One end of a robot's brush hood holds the brush bearing, the brush motor and the belt between them.

Datum: the brush axis, x forward, z up.

- Bearing housing: 33 mm spigot, three M4 screws on a 42 mm circle.
- Motor: 125 mm away at 128° from +x; 16 mm pilot, four M4 screws on a 30 mm circle. A T5 belt joins two 20-tooth pulleys and needs tensioning.
- Hood profiles end here, with M5 screws at (−84, 52), (−84, 32), (−84, 12) and (70, 52).
- A belt cover, 58 mm wide, reaches 23 mm past the motor's axis and swells to 46 mm on its rear side. Its rim needs backing. It has M4 screws at 45 and 80 mm along the belt line.
- The glass is 55 mm below, and 42 mm once the bristles are worn, as the hood sinks with them. The lower edge must not hook on steps.
- Belt pull: 126 N, briefly 250 N. The belt's middle runs 13.5 mm outside the outer face of this end.
- 200 a year.

Bearing and motor must keep their distance under belt pull, so both sit in one flat plate. It is laser cut from 5 mm 6061, which fixes all the hole positions in one setting. The belt pulls parallel to the plate, the direction in which it is stiffest. But it runs 16 mm from the plate's middle, and so bends it too, with 250 N × 16 mm = 4 N m. Beside two of the motor's screw slots the lobe has 49 mm of width left, which gives 4000 / (49 × 5² / 6) = 20 MPa; 6061-T6 yields at some 240 MPa.

The motor's pilot hole and its four screw holes are slots along the belt line, with 2 mm of travel. Moving the motor by 1 mm takes up 2 mm of belt.

The outline joins two shapes: the hood's end, which covers the profiles with a margin of 1 to 2 mm, and a lobe that follows the belt cover and backs its rim. Below the brush axis the edge is an arc of 30 mm radius that runs out into straight tangents, so it has no corner to catch a step. It is 25 mm above the glass with new bristles, and 12 mm with worn ones.

Holes for the housing and the cover are tapped M4 in the plate. Those for the profiles are 5.5 mm clearance holes.

CAD program (build123d, mm):

```python
"""Drive end plate: the hood's end with a lobe for the motor, whose slots tension the belt.

The origin lies on the brush axis, midway through the plate; x runs forward, y up (the brief's z), and z into the hood.
"""

import math
from build123d import *

CLEAR = {3: 3.4, 4: 4.5, 5: 5.5, 6: 6.6, 8: 9.0}  # ISO 273 medium
CELL = 20
HOOD_X = (318, 492)
HOOD_Z = 117
HOOD_T = 1.2
BEAM_CELLS = 3
BEAM_X, RAIL_X, RAIL_Z = HOOD_X[0] + CELL / 2, HOOD_X[1] - CELL / 2, HOOD_Z - CELL / 2
BEAM_Z = [RAIL_Z - k * CELL for k in range(BEAM_CELLS)]
END_T, END_MARGIN, END_NOSE = 5, 2, 30
BRUSH_X = 412
BRUSH_D = 110
BRUSH_Z = BRUSH_D / 2
HOUSING_D = 33
HOUSING_PCD = 42
HOUSING_SCREWS = 3
BRUSH_MOTOR = dict(d=38, gearbox=46, can=76, cap=9, pilot=16, boss=2, pcd=30, screw=4)
BELT_C = 125
BELT_ANGLE = 128
BELT_TAKE_UP = 2
COVER_W, COVER_END, COVER_CORNER, COVER_HEEL = 58, 23, 18, (30, 46)  # end: past the motor; heel: along the belt and behind it
COVER_POSTS = (45, 80)


def polar(radius, degrees, about=(0, 0)):
    return about[0] + radius * math.cos(math.radians(degrees)), about[1] + radius * math.sin(math.radians(degrees))


def ring(diameter, count, start=0, about=(0, 0)):
    """Points on a bolt circle."""
    return [polar(diameter / 2, start + k * 360 / count, about) for k in range(count)]


def tangent_point(radius, point, sense):
    """Where a line from a point touches a circle round the origin."""
    return polar(radius, math.degrees(math.atan2(point[1], point[0]) + sense * math.acos(radius / math.hypot(*point))))


def cover_outline(inset=0):
    """The belt cover's outline; the brush is at the origin, its motor on +x. Its lower end is round, so that it catches on no step."""
    half, end = COVER_W / 2, BELT_C + COVER_END
    touch = tangent_point(half, COVER_HEEL, 1)
    with BuildSketch() as outline:
        with BuildLine():
            FilletPolyline((0, -half), (end - COVER_CORNER, -half), (end, COVER_CORNER - half), (end, half - COVER_CORNER), (end - COVER_CORNER, half), COVER_HEEL, touch, radius=5)
            ThreePointArc(touch, (-half, 0), (0, -half))
        make_face()
        if inset:
            offset(amount=-inset)
    return outline.sketch


def end_plate_outline():
    """The hood's end, without the lobe; the brush is at the origin."""
    rear, front, top = HOOD_X[0] - END_MARGIN - BRUSH_X, HOOD_X[1] + END_MARGIN - BRUSH_X, HOOD_Z + HOOD_T - BRUSH_Z
    low, tip = (rear, BEAM_Z[-1] - CELL / 2 - END_MARGIN - BRUSH_Z), (front, RAIL_Z - CELL / 2 - END_MARGIN - BRUSH_Z)
    touch = tangent_point(END_NOSE, low, 1), tangent_point(END_NOSE, tip, -1)
    with BuildSketch() as outline:
        with BuildLine():
            FilletPolyline(touch[1], tip, (front, top), (rear, top), low, touch[0], radius=3)
            ThreePointArc(touch[0], (0, -END_NOSE), touch[1])
        make_face()
    return outline.sketch


END_HOLES = [(BEAM_X, z) for z in BEAM_Z] + [(RAIL_X, RAIL_Z)]
HOUSING_HOLES = ring(HOUSING_PCD, HOUSING_SCREWS)
COVER_HOLES = [polar(u, BELT_ANGLE) for u in COVER_POSTS]
BRUSH_MOTOR_HOLES = ring(BRUSH_MOTOR["pcd"], 4, BELT_ANGLE + 45, polar(BELT_C, BELT_ANGLE))

with BuildPart() as plate:
    with BuildSketch():
        add(end_plate_outline())
        add(cover_outline(), rotation=BELT_ANGLE)
        with Locations(polar(BELT_C, BELT_ANGLE)):
            SlotCenterToCenter(BELT_TAKE_UP, BRUSH_MOTOR["pilot"] + 0.3, rotation=BELT_ANGLE, mode=Mode.SUBTRACT)
        with Locations(*BRUSH_MOTOR_HOLES):
            SlotCenterToCenter(BELT_TAKE_UP, CLEAR[4], rotation=BELT_ANGLE, mode=Mode.SUBTRACT)
    extrude(amount=END_T / 2, both=True)
    for holes, d in (([(0, 0)], HOUSING_D + 0.2), (HOUSING_HOLES + COVER_HOLES, 4), ([(x - BRUSH_X, z - BRUSH_Z) for x, z in END_HOLES], CLEAR[5])):
        with Locations(*holes):
            Hole(d / 2)

result = plate.part
```
